When a child holds the toy's leg, something must give before the motor stalls. That is this wheel: it drives an acetal pinion behind it through face ramps, and lifts and ratchets at about 15 mN m.

Datum is the pinion's front face.
- Six ramps rise 0.6 mm from it, at 35 degrees, between radii of 2.6 and 4.2 mm, with crests 0.4 mm wide.
- Both sit on a 2.5 mm shaft; the wheel turns free on it.
- A spring, 3.8 mm across, 8.5 mm free length and 1.14 N/mm, presses on the wheel from a collar at 8.7 mm.
- Driven at 240 rpm, 3.2 to 1, by an acetal pinion: 10 teeth, module 0.5, 20 degrees, shift +0.4, centre distance 10.5 mm, from -0.2 to 3.7 mm. A larger wheel begins at 3.7 mm.
- A moving leg comes within 9.4 mm of the axis.

Greased. 100,000 a year.

I start with the thickness, because it sets the spring. At 2.8 mm, the spring is pressed to 5.9 mm and gives 3.0 N; lifted by 0.6 mm it gives 3.65 N. On the ramps' mean radius, with greased friction of 0.15, that is 3.65 × 3.4 × tan 43.5° = 12 mN m. Friction on shaft, teeth and spring adds the rest, so about 15, to be tested. Lifted, the wheel's front reaches 3.4 mm, 0.3 mm short of the next wheel.

Nylon suits the two acetal partners, and moulding forms teeth and ramp pockets together. The six pockets are 0.05 mm deeper than the ramps, so the faces meet flat, and 2.15 mm of web remains over them.

There are 32 teeth with a shift of -0.4, 16.8 mm over the tips, which clears the leg by 1 mm. The bore is 2.65 mm, loose enough to slide.

Three gates feed the front of the web at a radius of 5.6 mm, outside the spring's seat.

CAD program (build123d, mm):

```python
"""Clutch wheel. Its back lies on the pinion's front face, which is z = -2.4 here; the front, where the spring presses, is toward +z."""

import math
from build123d import *

DRAFT = 0.7  # degrees
PLAY = 0.2  # between mouldings that move
FIT = 0.1  # between mouldings that nest
BOND = 0.05  # how much deeper the ramp pockets are than the ramps
LEAD_IN = 0.3
PIN_D, PIN_BORE = 2, 2.15  # ISO 2338 pins, and what turns on them
MODULE, PRESSURE_ANGLE, BACKLASH = 0.5, 20, 0.08
STAGES = [(8, 28), (10, 30), (10, 32), (20, 60)]  # pinion and wheel, from the motor on
SHIFTS = [0.4, 0.4, 0.4, 0]  # of the pinion; its wheel has as much less
ADDENDA = [(0.85, 1.2)] * 3 + [(1, 1)]  # of pinion and wheel, in modules: the long teeth stay in mesh with the centres 0.25 too wide
CLUTCH_Z = -2.4
CLUTCH_WHEEL_W = 2.8
CLUTCH_SHAFT_D = 2.5
RAMPS, RAMP_H, RAMP_R, RAMP_SLOPE = 6, 0.6, (2.6, 4.2), 35
GATE_CUP = (1.4, 0.2)  # across and deep: it keeps the mark of a gear's pin gate below the face
WEB_GATES = (5.6, 3)


def outline(*corners):
    """A closed sketch through corners (x, y); a third number rounds that corner."""
    with BuildSketch() as sketch:
        Polygon(*[c[:2] for c in corners], align=None)
        for c in corners:
            if len(c) > 2:
                fillet(sketch.vertices().sort_by_distance((*c[:2], 0))[0], c[2])
    return sketch.sketch


def pad(sketch, z0, z1, taper=DRAFT, mode=Mode.ADD, on=Plane.XY):
    """Extrudes a sketch from z0 to z1 of a plane; its sides lean in by taper on the way."""
    way = math.copysign(1, z1 - z0)
    solids = extrude(sketch, amount=abs(z1 - z0), dir=(0, 0, way), mode=Mode.PRIVATE).solids()
    if taper:
        solids = [s.draft([f for f in s.faces() if f.bounding_box().size.Z > abs(z1 - z0) / 2], Plane((0, 0, 0), z_dir=(0, 0, way)), taper) for s in solids]
    add([on.offset(z0).location * s for s in solids], mode=mode)


def turned(profile, *places, mode=Mode.ADD, on=Plane.XY):
    """Revolves corners (radius, z) about the normal of a plane, at each place."""
    solid = revolve(Plane.XZ * outline(*profile), Axis.Z, mode=Mode.PRIVATE)
    add([on.location * Pos(*p) * solid for p in places or [(0, 0)]], mode=mode)


def lean(height, angle=DRAFT):
    return abs(height) * math.tan(math.radians(angle))


def hole(d, mouth, floor, *places, lead_in=LEAD_IN, taper=0.0):
    """A pin hole with a chamfered mouth."""
    way = math.copysign(1, floor - mouth)
    rim = [(d / 2 + lead_in, mouth), (d / 2, mouth + way * lead_in)] if lead_in else [(d / 2, mouth)]
    turned([(0, mouth), *rim, (d / 2 - lean(floor - mouth, taper), floor), (0, floor)], *places, mode=Mode.SUBTRACT)


def polar(radius, degrees, about=(0, 0)):
    return about[0] + radius * math.cos(math.radians(degrees)), about[1] + radius * math.sin(math.radians(degrees))


def rings(rows):
    """Places on circles: (radius, count) for each."""
    return [polar(radius, 360 * k / count) for radius, count in rows for k in range(count)]


def tooth_ring(stage, wheel):
    """The involute outline of a stage's pinion or wheel, with a tooth on +x."""
    teeth, shift, angle = STAGES[stage][wheel], SHIFTS[stage] * (-1 if wheel else 1), math.radians(PRESSURE_ANGLE)
    pitch = MODULE * teeth / 2
    addendum, dedendum = ADDENDA[stage][wheel], max(1.25, ADDENDA[stage][not wheel] + 0.15)
    base, root, tip = pitch * math.cos(angle), pitch - MODULE * (dedendum - shift), pitch + MODULE * (addendum + shift)

    def half(r):
        roll = math.acos(min(base / r, 1))
        return math.degrees((math.pi / 2 + 2 * shift * math.tan(angle) - BACKLASH / 2 / MODULE) / teeth + math.tan(angle) - angle - math.tan(roll) + roll)

    flank = [max(base, root), (max(base, root) + tip) / 2, tip]
    with BuildSketch() as sketch:
        with BuildLine():
            for k in range(teeth):
                at = 360 * k / teeth
                for s in (1, -1):
                    ThreePointArc([polar(r, at + s * half(r)) for r in flank])
                    if root < base:
                        Line(polar(root, at + s * half(root)), polar(base, at + s * half(base)))
                Line(polar(tip, at - half(tip)), polar(tip, at + half(tip)))
                Line(polar(root, at + half(root)), polar(root, at + 360 / teeth - half(root)))
        make_face()
    return sketch.sketch


def gate_cups(face, places):
    hole(GATE_CUP[0], face, face - GATE_CUP[1], *places, lead_in=0, taper=30)


def ramps(mode, grown=0.0):
    """The clutch's face teeth."""
    crest, foot = (PLAY + lean(height, 90 - RAMP_SLOPE) * way for height, way in ((grown, -1), (RAMP_H + FIT, 1)))
    section = outline((-foot, -FIT), (-crest, RAMP_H + grown), (crest, RAMP_H + grown), (foot, -FIT))
    for k in range(RAMPS):
        out = (*polar(1, 360 * k / RAMPS), 0)
        pad(section, RAMP_R[0] - 2 * grown, RAMP_R[1] + 2 * grown, 0, mode, Plane((0, 0, CLUTCH_Z), x_dir=(-out[1], out[0], 0), z_dir=out))


with BuildPart() as wheel:
    pad(tooth_ring(2, True), CLUTCH_Z, CLUTCH_Z + CLUTCH_WHEEL_W, 0)
    ramps(Mode.SUBTRACT, BOND)
    hole(CLUTCH_SHAFT_D + PIN_BORE - PIN_D, CLUTCH_Z, CLUTCH_Z + CLUTCH_WHEEL_W, lead_in=PLAY)
    gate_cups(CLUTCH_Z + CLUTCH_WHEEL_W, rings([WEB_GATES]))

result = wheel.part
```
